The elbow of our robot arm holds the elbow's own drive and the motor that rolls the forearm. Datum is the elbow axis at mid-width.

It turns in a fork 146 wide, with a floor 109 from the axis. The elbow drive's flange seats 62 left: 86 spigot, 10 M5 on 96, gear 107 across. Its motor, 79 over the corners, runs out to the right. There a sleeve, 100 outside and 83 inside, seats 66 out on 4 M3. At the arm's zero a 6 mm setting pin goes in from the fork's right ear, 70 above the axis.

Ahead, a round neck seats at 165, centred 42 above the axis, with an 84 spigot and M5 screws on a 100 circle at 60° steps. The roll motor is 40 square, hangs 34 below the neck's centre and goes in from the front together with the neck.

A mechanic must reach the elbow motor's plugs from behind and the roll motor's from above. Peak torque is 200 N m. Glue mist outside. 60 a year.

Two motors, their plugs and the cables need one closed room with openings on five sides. A cored sand casting in A356 gives that, with 6 mm walls that are thicker only where something seats. It's milled from those five sides and painted.

It's 142 wide, which leaves 2 mm at each side of the fork. The wall under the elbow gear is 12 thick for its M5 threads.

The neck's bore alone wouldn't pass the roll motor, which reaches 34 + 20 = 54 below the centre. So a notch 44 wide and 55.5 deep opens the bore downward. It takes the place of the lowest screw, and five M5 hold the neck.

A 90 mm opening at the back and one of 52 on top give access to the plugs. Each has a flat seat with threads for a cover.

Drilled through the right wall into the room, the hole for the setting pin would let in the glue mist. A plug with a head couldn't be put in once the arm is set, as the fork's ear covers the hole in every pose and has only a 6 mm hole itself. So the hole ends blind: the core leaves a boss 32 across behind it, reaching in to 54 from mid-width, and the hole stops at 58. From the spot face, 65 out, that gives the pin 65 - 58 = 7 mm. The drill's point goes 1.1 deeper, which leaves 58 - 1.1 - 54 = 2.9 mm of metal behind it. The boss begins 70 - 16 = 54 from the axis, well clear of the elbow motor's corners at 79 / 2 = 39.5. There it runs into the ring round the sleeve's seat, which is 58 in radius. A boss 16 across would begin at 62, and leave a fin of sand only 62 - 58 = 4 thick between the two.

The ear's own hole leads in under the arm's cover, and from there through the sleeve into this room. The ear is hollow, from 73 to 104 out, and a short plug would shut only its outer wall and let the mist in through the inner one. So the lower arm's designer is asked for a 6 mm rubber plug 104 - 73 = 31 long, which fills the hole in both walls, pushed in from under the cover once the pin is out.

The part in CadQuery (millimetres):

```python
"""Elbow housing. X is ahead from the elbow axis and Y up; the gear is on +Z, which is left as seen from in front."""

import math
import cadquery as cq

ELBOW_RISE = 42
WALL = 6
DRAFT = math.tan(math.radians(1.5))
LOOSE_PILOT = 0.12
LEAD_IN = 0.5
ELBOW_ROWS = [(-92, -96, 92, -71, 71, 5.5, 0), (2, -96, 92, -71, 71, 5.5, 0), (42, -83, 96, -71, 71, 5, 0), (75, -49, 99, -70, 70, 3.6, 0), (120, -27, 102, -66, 66, 2.3, 0),
              (160, -22, 104, -62, 62, 2.1, 0), (177, -22, 104, -62, 62, 2.1, 0)]
ELBOW_BARREL = 92
GEAR_FLANGE, GEAR_NOSE_LEN, GEAR_FLANGE_T = 107, 22, 12
GEAR_CIRCLE, GEAR_COUNT, GEAR_SCREW = 96, 10, 5
DRIVE_RIM, DRIVE_HUB = 7, 86
ELBOW_SLOT, ELBOW_FACE, ELBOW_SLEEVE = 73, 104, 100
FACE_WALL = 10
PLATE_SPIGOT = 4
PLATE_RECESS = 3
SEAL_SETTING, SLEEVE_BORE, SLEEVE_FROM, SLEEVE_COUNT = 70, 83, 66, 4
SLEEVE_LEDGE = 11
SETTING_PIN = 6
SETTING_3 = (8, 65, 7, 32, 54)  # the setting pin's spot face and its level; the blind hole's depth; the boss behind it and its level
ELBOW_FRONT, ELBOW_BACK, ELBOW_BACK_HOLE, ELBOW_BACK_SCREWS, ELBOW_SIDES = 165, -62, 90, (88, 84), (50, -58)
HATCH = (78, 144)
HATCH_SEAT = 88
HATCH_WALL = 8
HATCH_HOLE = 52
HATCH_SCREWS = 35
NECK_PILOT = 84
NECK_CIRCLE = 100
NECK_ANGLES = (-30, 30, 90, 150, 210)
MOTOR_NOTCH = (44, 55.5, 7, 30)  # the way in for the roll motor, from the neck's centre down: width, drop, corner radius, length


def loft_section(x, y0, y1, z0, z1, n, mid, slope):
    """The outline across X at x: y0 to y1 wide at height mid, z0 to z1 high. n: 2 an ellipse, 6 nearly square. Both halves lean in from mid by slope, the draft."""
    y, half, edges = (y0 + y1) / 2, (y1 - y0) / 2, []
    for high in (z1 - mid, z0 - mid):
        lean = min(slope * abs(high), 0.6 * half)
        turns = [k * math.pi / 400 for k in range(401)]
        rise = [abs(math.sin(t)) ** (2 / n) if 0 < k < 400 else 0 for k, t in enumerate(turns)]
        fine = [(y + (half - lean * r) * math.copysign(abs(math.cos(t)) ** (2 / n), math.cos(t)), mid + high * r) for t, r in zip(turns, rise)]
        run = [0]
        for a, b in zip(fine, fine[1:]):
            run.append(run[-1] + math.dist(a, b))
        points = [fine[0]]
        for k in range(1, 12):
            s = run[-1] * k / 12
            i = sum(r <= s for r in run) - 1
            points.append(tuple(a + (b - a) * (s - run[i]) / (run[i + 1] - run[i]) for a, b in zip(fine[i], fine[i + 1])))
        points.append(fine[-1])
        ways = [cq.Vector(0, -lean, way * high).normalized() * (run[-1] / 12) for way in (1, -1)]
        edges.append(cq.Edge.makeSpline([cq.Vector(x, *p) for p in points], tangents=ways, parameters=list(range(13)), scale=False))
    return cq.Wire.assembleEdges(edges)


def barrel_rows(row, depth):
    """Rows that close an end over depth, as a barrel about z."""
    x, y0, y1, z0, z1, n, mid = row
    y, out = (y0 + y1) / 2, []
    for f in (0.12, 0.2, 0.3, 0.4, 0.5, 0.6, 0.7, 0.8, 0.87, 0.93, 0.97, 0.99, 1):
        rim = (1 - (1 - f * f) ** (n / 2)) ** (1 / n)
        out.append((x + depth * (1 - math.sqrt(1 - f * f)), y + (y0 - y) * f, y + (y1 - y) * f, mid + (z0 - mid) * rim, mid + (z1 - mid) * rim, n, mid))
    return out


def even_rows(rows):
    """Rows at even steps, on curves that pass through the given ones and never overshoot them."""
    steps = [math.hypot(b[0] - a[0], max(abs(v - u) for u, v in zip(a[1:5], b[1:5]))) for a, b in zip(rows, rows[1:])]
    rates = [[(v - u) / h for u, v in zip(a, b)] for a, b, h in zip(rows, rows[1:], steps)]
    slopes = [rates[0], *([2 * p * q / (p + q) if p * q > 0 else 0 for p, q in zip(a, b)] for a, b in zip(rates, rates[1:])), rates[-1]]
    out, count = [], min(max(round(sum(steps) / 15), 12), 48)
    for i in range(count):
        s, k = i * sum(steps) / (count - 1), 0
        while k < len(steps) - 1 and s > steps[k]:
            s, k = s - steps[k], k + 1
        t, h = s / steps[k], steps[k]
        out.append([(1 + 2 * t) * (1 - t) ** 2 * a + t * (1 - t) ** 2 * h * p + t * t * (3 - 2 * t) * b + t * t * (t - 1) * h * q for a, b, p, q in zip(rows[k], rows[k + 1], slopes[k], slopes[k + 1])])
    return out


def body(rows, wall=0):
    """A smooth solid along X through the rows, its start closed as a barrel; with a wall, the room inside it."""
    def slope(k, i):
        a, b = rows[max(k - 1, 0)], rows[min(k + 1, len(rows) - 1)]
        return (b[i] - a[i]) / (b[0] - a[0])

    laid = [(r[0], *(r[i] + wall * math.hypot(1, slope(k, i)) * (1 if i % 2 else -1) for i in range(1, 5)), *r[5:]) for k, r in enumerate(rows)]
    first, *rest, last = laid
    first = (first[0] + wall, *first[1:])
    last = (last[0] + bool(wall), *last[1:])
    laid = even_rows(barrel_rows(first, ELBOW_BARREL - wall) + rest + [last])
    near = [(laid[max(k - 1, 0)], laid[min(k + 1, len(laid) - 1)]) for k in range(len(laid))]
    steep = [min(math.hypot(1, max(abs(b[1] - a[1]), abs(b[2] - a[2])) / (b[0] - a[0])), 4) for a, b in near]
    return cq.Workplane(obj=cq.Solid.makeLoft([loft_section(*r, DRAFT * s) for r, s in zip(laid, steep)]))


def wedge(x0, x1, y0, y1, reach=140):
    """A block along the pull that grows by the draft to both sides of the parting."""
    width, height, grow = x1 - x0, y1 - y0, 2 * DRAFT * reach
    return (
        cq.Workplane("XY", origin=((x0 + x1) / 2, (y0 + y1) / 2, -reach))
        .rect(width + grow, height + grow)
        .workplane(offset=reach).rect(width, height)
        .workplane(offset=reach).rect(width + grow, height + grow)
        .loft(ruled=True)
    )


def block(x0, x1, y0, y1, z0=-200, z1=200):
    """A block between the given faces."""
    return cq.Workplane("XY", origin=(x0, y0, z0)).box(x1 - x0, y1 - y0, z1 - z0, centered=False)


PITCH = {3: 0.5, 4: 0.7, 5: 0.8}
DRILL_POINT = 0.5 / math.tan(math.radians(70))  # height of a 140 degree point, in diameters


def round_tool(points, origin=(0, 0, 0)):
    """A cutter revolved about z, from (diameter, z) corners."""
    return cq.Workplane("XZ", origin=origin).polyline([(d / 2, z) for d, z in points]).close().revolve(360, (0, 0, 0), (0, 1, 0))


def tapped(plane, spots, size, depth):
    """Blind threads at the spots of a plane: the tap drill goes three pitches deeper."""
    core, floor = size - PITCH[size], -depth - 3 * PITCH[size]
    tool = round_tool([(0, 0), (size, 0), (size, -depth), (core, -depth), (core, floor), (0, floor - core * DRILL_POINT)]).val()
    return cq.Workplane(plane).pushPoints(spots).eachpoint(lambda loc: tool.moved(loc), True)


# from the output face to the drive's seat in its link
DRIVE_DEPTH = GEAR_NOSE_LEN + GEAR_FLANGE_T + DRIVE_RIM
ELBOW_SEAT = ELBOW_FACE - PLATE_SPIGOT + PLATE_RECESS - DRIVE_DEPTH
NECK_PLANE = cq.Plane((ELBOW_FRONT, ELBOW_RISE, 0), (0, 0, -1), (1, 0, 0))  # its x is across, its y up
ELBOW_REAR = cq.Plane((ELBOW_BACK, 0, 0), (0, 1, 0), (-1, 0, 0))
HATCH_PLANE, HATCH_SPOTS = cq.Plane((sum(HATCH) / 2, HATCH_SEAT, 0), (1, 0, 0), (0, 1, 0)), [(0, -HATCH_SCREWS), (0, HATCH_SCREWS)]


def elbow_room():
    room = body(ELBOW_ROWS, WALL)
    for z, way in zip(ELBOW_SIDES, (1, -1)):
        room = room.cut(cq.Workplane(obj=cq.Solid.makeCone(58, 62, 30, cq.Vector(0, 0, z), cq.Vector(0, 0, way))))
    # the boss that keeps the setting pin's hole shut toward the room
    boss = cq.Solid.makeCone(SETTING_3[3] / 2, SETTING_3[3] / 2 + 1, 20, cq.Vector(0, SEAL_SETTING, -SETTING_3[4]), cq.Vector(0, 0, -1))
    return (
        room.cut(cq.Workplane(obj=boss))
        .cut(wedge(ELBOW_FRONT - 11, 250, -150, 150))
        .cut(wedge(-150, ELBOW_BACK + FACE_WALL, -150, 150))
        .cut(wedge(HATCH[0] - WALL, 250, HATCH_SEAT - HATCH_WALL, 200))
    )


def gear_seat():
    """The hub's bore with its lead-in, and the room for the gear's flange."""
    hub, flange = DRIVE_HUB, GEAR_FLANGE + 2
    return round_tool([(0, ELBOW_SEAT - 30), (hub, ELBOW_SEAT - 30), (hub, ELBOW_SEAT - LEAD_IN), (hub + 2 * LEAD_IN, ELBOW_SEAT),
                       (flange, ELBOW_SEAT), (flange, 80), (0, 80)])


def sleeve_seat():
    """A bore with a ledge that the sleeve is screwed to."""
    ledge, bore, level = SLEEVE_BORE, ELBOW_SLEEVE + LOOSE_PILOT, -SLEEVE_FROM
    return round_tool([(0, level + 20), (ledge, level + 20), (ledge, level), (bore, level), (bore, -ELBOW_SLOT - 8), (0, -ELBOW_SLOT - 8)])


def setting_hole():
    """The setting pin's spot face and its blind hole, which ends in the drill's point."""
    face, level, depth = SETTING_3[0], -SETTING_3[1], SETTING_3[2]
    return round_tool([(0, -ELBOW_SLOT), (face, -ELBOW_SLOT), (face, level), (SETTING_PIN, level), (SETTING_PIN, level + depth),
                       (0, level + depth + SETTING_PIN * DRILL_POINT)], (0, SEAL_SETTING, 0))


def neck_pilot():
    r = NECK_PILOT / 2
    return (
        cq.Workplane("XY", origin=(ELBOW_FRONT, ELBOW_RISE, 0))
        .polyline([(0, 0), (0, r + LEAD_IN), (-LEAD_IN, r), (-16, r), (-16, 0)]).close()
        .revolve(360, (0, 0, 0), (1, 0, 0))
    )


def motor_notch():
    width, drop, radius, length = MOTOR_NOTCH
    return cq.Workplane(NECK_PLANE).center(0, -drop / 2).rect(width, drop).extrude(-length).edges("|X and <Y").fillet(radius)


def make_elbow_housing():
    housing = (
        body(ELBOW_ROWS)
        .intersect(block(ELBOW_BACK, ELBOW_FRONT, -200, 200))
        .cut(elbow_room())
        .cut(gear_seat())
        .cut(sleeve_seat())
        .cut(setting_hole())
        .cut(neck_pilot())
        .cut(motor_notch())
        .cut(cq.Workplane(ELBOW_REAR).circle(ELBOW_BACK_HOLE / 2).extrude(-(FACE_WALL + 3)))
        .cut(block(*HATCH, HATCH_SEAT, 200))
        .cut(cq.Workplane(HATCH_PLANE).circle(HATCH_HOLE / 2).extrude(-(HATCH_WALL + 2)))
    )

    gear_screws = (
        cq.Workplane("XY", origin=(0, 0, ELBOW_SEAT))
        .polarArray(GEAR_CIRCLE / 2, 90 + 180 / GEAR_COUNT, 360, GEAR_COUNT)
        .circle(GEAR_SCREW / 2).extrude(-14)
    )
    sleeve_threads = (
        cq.Workplane("XY", origin=(0, 0, -SLEEVE_FROM))
        .polarArray((ELBOW_SLEEVE + SLEEVE_BORE) / 4, 180 / SLEEVE_COUNT, 360, SLEEVE_COUNT)
        .circle(3 / 2).extrude(SLEEVE_LEDGE)
    )
    neck_spots = [(NECK_CIRCLE / 2 * math.cos(math.radians(a)), NECK_CIRCLE / 2 * math.sin(math.radians(a))) for a in NECK_ANGLES]
    width, height = ELBOW_BACK_SCREWS
    back_spots = [(a * width / 2, b * height / 2) for a in (-1, 1) for b in (-1, 1)]
    return (
        housing.cut(gear_screws)
        .cut(tapped(NECK_PLANE, neck_spots, 5, 14))
        .cut(sleeve_threads)
        .cut(tapped(ELBOW_REAR, back_spots, 4, FACE_WALL + 3))
        .cut(tapped(HATCH_PLANE, HATCH_SPOTS, 3, HATCH_WALL + 2))
    )


result = make_elbow_housing()
```
